The frame is the body of an 11 kW enclosed motor: it holds the stator, carries both end shields and sheds 1.3 kW into air blown forward along its outside. From its front face and axis: stator core 260 mm across and 160 long, centred at 136; shields at 0 and 272, each on a 262 register 7 deep with four M10 bolts on a 282 circle at 45 degrees; foot holes 14.5, 254 apart, at 34 and 244, soles 160 +0/-0.5 below the axis; terminal box on top, centred at 77, its seat 167 up, four M6 on a 96 square, six 4 mm leads passing below it; a 90 x 48 nameplate on an upper corner, centred at 154, on four 2 mm pins 84 x 42 apart. A cowl of 308.8 inside diameter overlaps the last 8 mm. It takes 230 N m peak torque and 2,500 N belt pull, outdoors, and is lifted by an M12 eyebolt with the 128 kg motor. 6,000 a year.

One piece must join feet, shield seats, box seat and cooling surface, so I sand cast it in iron, which also expands much like the steel core and keeps its shrink fit warm. The barrel is 274 mm outside and cast 9.5 thick; boring leaves 7 round the stator.

Fins at 14.5 pitch taper from 5.5 to 3.6 mm. They run parallel within four groups, so that each group draws from its own mould core. They stand about 15 mm high in the middle of a group and up to 27 at its edge. The outer ones reach past the cowl's bore, so no fin runs on under the cowl.

Bolt lugs 24 long carry the M10 threads. The rear ones stop at a radius of 152.5, 1.9 inside the cowl. Each foot is hollowed beneath to even out the section, but stays full height at its bolts, and has a web and a 16 mm gusset up to the barrel. The neck has a square opening to suit the square of screws. Two M8 x 1 holes below drain condensate. The eyebolt's boss stands behind the neck.

The part in CadQuery (millimetres):

```python
"""Frame, built about z with y up; lengths count from the motor's mounting flange, so the frame's front face lies at z = 74."""

import math
import cadquery as cq

EDGE_BREAK = 0.5  # on the cut edges that a hand meets
AXIS_H, FOOT_A, FOOT_B, FOOT_C, FOOT_HOLE = 160, 254, 210, 108, 14.5
SOLE_H = AXIS_H - 0.25  # the middle of the standard's +0/-0.5
FOOT_IN, FOOT_OUT, FOOT_T, FOOT_L, WEB_END, GUSSET_T = 92, 158, 23, 256, 320, 16
FOOT_HOLES = [(side * FOOT_A / 2, FOOT_C + k * FOOT_B) for side in (-1, 1) for k in (0, 1)]
FOOT_EARTH_AT = (-123, 159)
HOLLOW_IN, HOLLOW_OUT, HOLLOW_H = 106, 144, 10
WEB_OUT, WEB_TOP, GUSSET_OUT, GUSSET_TOP = 108, (83, -102), 141, (98, -88)
BOLT_PAD = (48, 26)
FRONT, BACK, FRAME_R = 74, 346, 137
MIDDLE = (FRONT + BACK) / 2
REGISTER_R, REGISTER_L, CAST_BORE_R = 131, 7, 127.5  # a transition fit: the bolts draw the shields home
LUG_SQUARE, LUG_R, LUG_L, BOLT_CIRCLE_R = 234, 154, 24, 141
LUG_NOTCH = [(LUG_R - 2.5, FRONT), (LUG_R + 1, FRONT), (LUG_R + 1, FRONT + 3), (LUG_R - 2.5, FRONT + 3)]  # a lever goes in here to lift the shield
REAR_LUG_R = LUG_R - 1.5  # as cast, they stay clear of the cowl
FIN_PITCH, FIN_ROOT, FIN_TIP, FIN_RUN = 14.5, 5.5, 3.6, 13
FIN_REACH = (152, 151.5, 150, 148, 145, 138)  # from the middle of a group outward
FIN_L, SHORT_FIN_L, FIN_BEHIND_NECK, FIN_BEHIND_BOSS = 230, 168, 241, 293
NECK_AT, NECK_L, NECK_W, NECK_TOP, NECK_DEPTH, NECK_WALL = 151, 120, 130, 167, 55, 8
NECK_DRAFT = NECK_DEPTH * math.tan(math.radians(1))
NECK_OPENING = (NECK_L - 2 * NECK_WALL, NECK_L - 2 * NECK_WALL, 22, 6)  # square, so that the box seats four ways round
LEAD_WINDOW_AT, LEAD_WINDOW, LEAD_WINDOW_R = 114, (64, 26), 10
DRAINS = (FRONT + 21, BACK - 21)  # for condensate, M8 x 1
EYE_AT, EYE_BOSS_R = 256, 15
EYE_TOP, EYE_THREAD = 162, 22  # takes a DIN 580 M12 eyebolt, 20.5 long
NECK_THREAD, DRILL_PAST, RIVET_D, RIVET_DRILL = 14, 3, 2, 7
PAD_FROM, PAD_TO, PAD_FACE = 168, 278, 143
PLATE_AT = 228
PLATE_L = 90
PLATE_W = 48
RIVET_IN = 3
CORE_L = 160
STATOR_R = 130
CORE_FROM, CORE_TO = MIDDLE - CORE_L / 2, MIDDLE + CORE_L / 2
BOX_SCREWS = (96, 96)
TAP_DRILL = {5: 4.2, 6: 5, 8: 7, 10: 8.5, 12: 10.2, 16: 14, 32: 30.5}
neck_top = cq.Plane(origin=(0, NECK_TOP, NECK_AT), xDir=(0, 0, 1), normal=(0, 1, 0))
eye_top = cq.Plane(origin=(0, EYE_TOP, EYE_AT), xDir=(0, 0, 1), normal=(0, 1, 0))
pad_face = cq.Plane(origin=(-PAD_FACE / math.sqrt(2), PAD_FACE / math.sqrt(2), PLATE_AT), xDir=(0, 0, 1), normal=(-1, 1, 0))


def outline(*corners):
    """A sketch from corners (u, v), or (u, v, radius) where they are rounded."""
    sketch = cq.Sketch().polygon([c[:2] for c in (*corners, corners[0])])
    for u, v, radius in [c for c in corners if len(c) == 3]:
        sketch = sketch.reset().vertices(cq.selectors.NearestToPointSelector((u, v, 0))).fillet(radius)
    return sketch.reset()


def revolved(*corners):
    """A solid of revolution about z from corners (r, z)."""
    return cq.Workplane("XZ").polyline(corners).close().revolve(360, (0, 0, 0), (0, 1, 0))


def rounded(length, width, radius):
    return cq.Sketch().rect(length, width).vertices().fillet(radius).reset()


def octagon(length, width, corner, radius=3):
    return (
        cq.Sketch()
        .rect(length, width)
        .vertices()
        .chamfer(corner)
        .reset()
        .vertices()
        .fillet(radius)
        .reset()
    )


def lugs(z, r=LUG_R):
    """The four lugs at one end, as a single plate."""
    disc = cq.Workplane("XY", origin=(0, 0, z)).circle(r).extrude(LUG_L)
    return (
        cq.Workplane("XY", origin=(0, 0, z))
        .rect(LUG_SQUARE, LUG_SQUARE)
        .extrude(LUG_L)
        .intersect(disc)
        .edges("|Z")
        .fillet(6)
    )


def fin(row, side, start, end):
    """A cooling fin that points along y; start and end are those of its tip."""
    offset = side * (row + 0.5) * FIN_PITCH
    root = math.sqrt(FRAME_R**2 - (abs(offset) + FIN_ROOT) ** 2) - 1
    taper, length = (FIN_ROOT - FIN_TIP) / 2, end - start
    return (
        cq.Workplane("XY", origin=(offset, root, start - FIN_RUN))
        .wedge(FIN_ROOT, FIN_REACH[row] - root, length + 2 * FIN_RUN, taper, FIN_RUN, taper + FIN_TIP, FIN_RUN + length, centered=(True, False, False))
        .edges("|Z and >Y")
        .fillet(1.5)
    )


def foot():
    """One foot with its web and gusset."""
    sole, hollow, top = -SOLE_H, HOLLOW_H - AXIS_H, FOOT_T - AXIS_H
    start = MIDDLE - FOOT_L / 2
    body = (
        cq.Workplane("XY", origin=(0, 0, start))
        .placeSketch(outline((FOOT_IN, sole), (HOLLOW_IN, sole), (HOLLOW_IN + 6, hollow, 3), (HOLLOW_OUT - 3, hollow, 3), (HOLLOW_OUT, sole), (FOOT_OUT, sole), (FOOT_OUT, top, 2), (FOOT_IN, top)))
        .extrude(FOOT_L)
    )
    web = (
        cq.Workplane("XY", origin=(0, 0, start))
        .placeSketch(outline((FOOT_IN, sole + 8), (WEB_OUT, top - 1), (WEB_OUT, top), (WEB_OUT - 5, top, 3), WEB_TOP, (WEB_TOP[0] - 14, WEB_TOP[1] - 10)))
        .extrude(WEB_END - start)
    )
    gusset = (
        cq.Workplane("XY", origin=(0, 0, MIDDLE - GUSSET_T / 2))
        .polyline([(WEB_OUT - 8, top - 1), (GUSSET_OUT, top - 1), GUSSET_TOP, (WEB_TOP[0] - 3, WEB_TOP[1])])
        .close()
        .extrude(GUSSET_T)
    )
    # where the sides of the gusset meet the web and the top of the foot
    gusset_corners = cq.selectors.BoxSelector(
        (FOOT_IN - 2, top - 1, MIDDLE - GUSSET_T / 2 - 1),
        (GUSSET_OUT - 11, top + 22, MIDDLE + GUSSET_T / 2 + 1),
    )
    body = body.union(web).union(gusset).edges(gusset_corners).fillet(3)
    pads = (  # bolt pads across the hollow of the sole
        cq.Workplane("XZ", origin=(0, sole, 0))
        .pushPoints(FOOT_HOLES[2:])
        .rect(*BOLT_PAD)
        .extrude(-HOLLOW_H - 1)
    )
    return body.union(pads)


def lead_room():
    """The tapered opening of the neck, down to the barrel."""
    neck_foot = cq.Location(cq.Vector(0, 0, -NECK_DEPTH))
    opening = octagon(*NECK_OPENING).faces().val().outerWire()
    narrowed = opening.offset2D(-NECK_DRAFT, "intersection")[0]
    # two sides and their rounded corners are spline surfaces
    reach = NECK_OPENING[0] / 2 - NECK_OPENING[3]
    edges = [
        edge.transformGeometry(cq.Matrix()) if edge.Center().x > reach or edge.Center().y < -reach else edge
        for edge in narrowed.Edges()
    ]
    narrowed = cq.Wire.combine(edges, 1e-6)[0].moved(neck_foot)
    room = cq.Workplane(obj=cq.Solid.makeLoft([opening, narrowed]).moved(neck_top.location))
    return room.cut(cq.Workplane("XY").circle(FRAME_R).extrude(BACK))


def frame_body():
    """The frame before it is bored and drilled."""
    full, short = [(MIDDLE - length / 2, MIDDLE + length / 2) for length in (FIN_L, SHORT_FIN_L)]
    flank = [full] * 5 + [short]
    crown = [(FIN_BEHIND_NECK, full[1]), (FIN_BEHIND_BOSS, full[1])] + [(FIN_BEHIND_NECK, full[1])] * 3 + [short]
    belly = [short] + [full] * 3
    frame = (
        cq.Workplane("XY", origin=(0, 0, FRONT))
        .circle(FRAME_R)
        .extrude(BACK - FRONT)
        .rotate((0, 0, 0), (0, 0, 1), -45)
    )
    fins = cq.Workplane("XY")
    for turn, group in ((0, crown), (90, flank), (180, belly), (270, flank)):
        for row, ends in enumerate(group):
            for side in (-1, 1):
                fins = fins.add(fin(row, side, *ends).rotate((0, 0, 0), (0, 0, 1), turn))
    frame = frame.union(fins)
    barrel = max(frame.faces("%CYLINDER").vals(), key=lambda face: face.Area())
    frame = frame.newObject([edge for wire in barrel.innerWires() for edge in wire.Edges()]).fillet(2.5)

    neck_foot = cq.Location(cq.Vector(0, 0, -NECK_DEPTH))
    neck = (
        cq.Workplane(neck_top)
        .placeSketch(
            rounded(NECK_L, NECK_W, 4),
            rounded(NECK_L + 2 * NECK_DRAFT, NECK_W + 2 * NECK_DRAFT, 4 + NECK_DRAFT).moved(neck_foot),
        )
        .loft(ruled=True)
    )
    neck_seam = cq.selectors.BoxSelector(
        (-NECK_W / 2 - 5, NECK_TOP - NECK_DEPTH, NECK_AT - NECK_L / 2 - 3),
        (NECK_W / 2 + 5, FRAME_R + 3, NECK_AT + NECK_L / 2 + 3),
    )
    frame = frame.union(neck).edges(neck_seam).fillet(3.5)

    frame = frame.union(lugs(FRONT).add(lugs(BACK - LUG_L, REAR_LUG_R)))
    one_foot = foot()
    frame = frame.union(one_foot.add(one_foot.mirror("YZ")))
    # boss for a lifting eye
    boss = cq.Solid.makeCone(EYE_BOSS_R + 1, EYE_BOSS_R, EYE_TOP - STATOR_R, cq.Vector(0, STATOR_R, EYE_AT), cq.Vector(0, 1, 0))
    frame = frame.union(cq.Workplane(obj=boss))
    inside = (len(FIN_REACH) - 0.5) * FIN_PITCH
    outside = PAD_FACE * math.sqrt(2) - inside
    pad = (  # nameplate pad between the two corner fins
        cq.Workplane("XY", origin=(0, 0, PAD_FROM))
        .polyline([(-inside, inside), (-inside, outside), (-outside, inside)])
        .close()
        .extrude(PAD_TO - PAD_FROM)
    )
    frame = frame.union(pad)
    frame = frame.cut(cq.Workplane("XY").circle(CAST_BORE_R).extrude(BACK + 1))

    window = (
        cq.Workplane("XZ", origin=(0, FRAME_R + 1, LEAD_WINDOW_AT))
        .rect(*LEAD_WINDOW)
        .extrude(20)
        .edges("|Y")
        .fillet(LEAD_WINDOW_R)
    )
    return frame.cut(lead_room()).cut(window)  # room for the leads


FRAME_BORE = [(REGISTER_R + 0.7, FRONT), (REGISTER_R, FRONT + 0.7), (REGISTER_R, CORE_FROM - 4), (STATOR_R, CORE_FROM), (STATOR_R, CORE_TO), (CAST_BORE_R - 1, CORE_TO),
              (CAST_BORE_R - 1, BACK - REGISTER_L - 1), (REGISTER_R, BACK - REGISTER_L - 1), (REGISTER_R, BACK - 0.7), (REGISTER_R + 0.7, BACK)]


def drill_tip(d, depth, point=118):
    """The height of a drill's point, when it is full depth below z = 0."""
    return -depth - d / 2 / math.tan(math.radians(point / 2))


def drilling(d, depth):
    """The room that a drill leaves below z = 0."""
    return revolved((0, 0), (d / 2, 0), (d / 2, -depth), (0, drill_tip(d, depth)))


def tapped(thread, length, depth):
    """A blind thread below z = 0, with its core hole."""
    core = TAP_DRILL[thread]
    return revolved((0, 0), (thread / 2, 0), (thread / 2, -length), (core / 2, -length), (core / 2, -depth), (0, drill_tip(core, depth)))


frame = frame_body()
frame = frame.cut(revolved((0, FRONT), *FRAME_BORE, (0, BACK))).cut(revolved(*LUG_NOTCH))
drains = (
    cq.Workplane("XZ", origin=(0, 1 - CAST_BORE_R, 0))
    .pushPoints([(0, z) for z in DRAINS])
    .circle(8 / 2)
    .extrude(FRAME_R - CAST_BORE_R + 2)
)
frame = frame.cut(drains)
for z in (FRONT, BACK - LUG_L):
    shield_bolts = (
        cq.Workplane("XY", origin=(0, 0, z))
        .polarArray(BOLT_CIRCLE_R, 45, 360, 4)
        .circle(10 / 2)
        .extrude(LUG_L)
    )
    frame = frame.cut(shield_bolts)
foot_holes = (
    cq.Workplane("XZ", origin=(0, -SOLE_H, 0))
    .pushPoints(FOOT_HOLES)
    .circle(FOOT_HOLE / 2)
    .pushPoints([FOOT_EARTH_AT])  # M5 for an outside earth lead
    .circle(5 / 2)
    .extrude(-FOOT_T)
)
frame = frame.cut(foot_holes)

# the frame's milled faces
frame = (
    frame.faces("|Y")
    .filter(lambda face: min(abs(face.Center().y - y) for y in (-SOLE_H, NECK_TOP, EYE_TOP)) < 0.001)
    .edges()
    .chamfer(EDGE_BREAK)
)

box_screw = tapped(6, NECK_THREAD, NECK_THREAD + DRILL_PAST).val()
eye_hole = tapped(12, EYE_THREAD, EYE_THREAD + DRILL_PAST).val()
rivet = drilling(RIVET_D, RIVET_DRILL).val()
frame = (
    frame.cut(cq.Workplane(neck_top).rarray(*BOX_SCREWS, 2, 2).eachpoint(lambda loc: box_screw.moved(loc), True))
    .cut(cq.Workplane(obj=eye_hole.moved(eye_top.location)))
    .cut(cq.Workplane(pad_face).rarray(PLATE_L - 2 * RIVET_IN, PLATE_W - 2 * RIVET_IN, 2, 2).eachpoint(lambda loc: rivet.moved(loc), True))
)

result = frame
```
